Over a grooming table, this horizontal bar carries the sliding hook for a dog's leash. It rests on top of a post and pivots behind it.

Use the post's axis and top as datum. The post is 30 mm square. The pivot is a 6 mm bolt, 33 mm behind the axis and 14 mm above the top, between two plates 30 mm apart with a 1 mm nylon washer on each side. In use the bar lies level on the post's top and points forward. For storage it swings up and over until it hangs behind the post, and its short end must not strike the post on the way.

The slider is 50 mm long, and its centre must reach at least 300 mm forward. It pulls down with 250 N anywhere on its travel. Wet hair and disinfectant are normal. 3,000 a year.

The washers leave 28 mm between the plates, and a bar 28 mm high lies level on the post with its pivot at 14 mm. A 28 × 2.5 mm square tube does both, and gives the slider flat faces. Polished 304 stainless has no coating for the slider to scrape off.

The bar is 392 mm long and ends 346 mm in front of the post's axis, so the slider's centre reaches 321 mm. Bending is worst at the post's front edge: 250 × 306 / 1,840 mm³ = 42 MPa. The pivot holds the bar down with 250 × 306 / 48 = 1.6 kN, or about 53 MPa of bearing pressure on two walls.

Only 13 mm of tube stands behind the pivot. Its corner swings on a 19 mm radius, while the post's nearest edge is 22.8 mm away, which leaves room for a thin end plug.

The work is one saw length and one 6.2 mm cross hole, drilled in a jig.

The model, in FreeCAD:

```python
"""Boom. Its pivot is the origin."""

import FreeCAD as App
import Part
from FreeCAD import Vector

PIN_D = 6
PIN_PLAY = 0.2
BOOM = (28, 2.5, 4)
BOOM_L = 392
BOOM_TAIL = 13


def bar(side, r):
    box = Part.makeBox(
        BOOM_L, side, side, Vector(BOOM_TAIL - BOOM_L, -side / 2, -side / 2)
    )
    long_edges = [e for e in box.Edges if e.BoundBox.XLength > 1]
    return box.makeFillet(r, long_edges)


side, wall, r = BOOM
boom = bar(side, r).cut(bar(side - 2 * wall, r - wall))

pin_hole = Part.makeCylinder(
    (PIN_D + PIN_PLAY) / 2, 2 * side, Vector(0, -side, 0), Vector(0, 1, 0)
)
boom = boom.cut(pin_hole)

result = boom
Part.show(result)
```
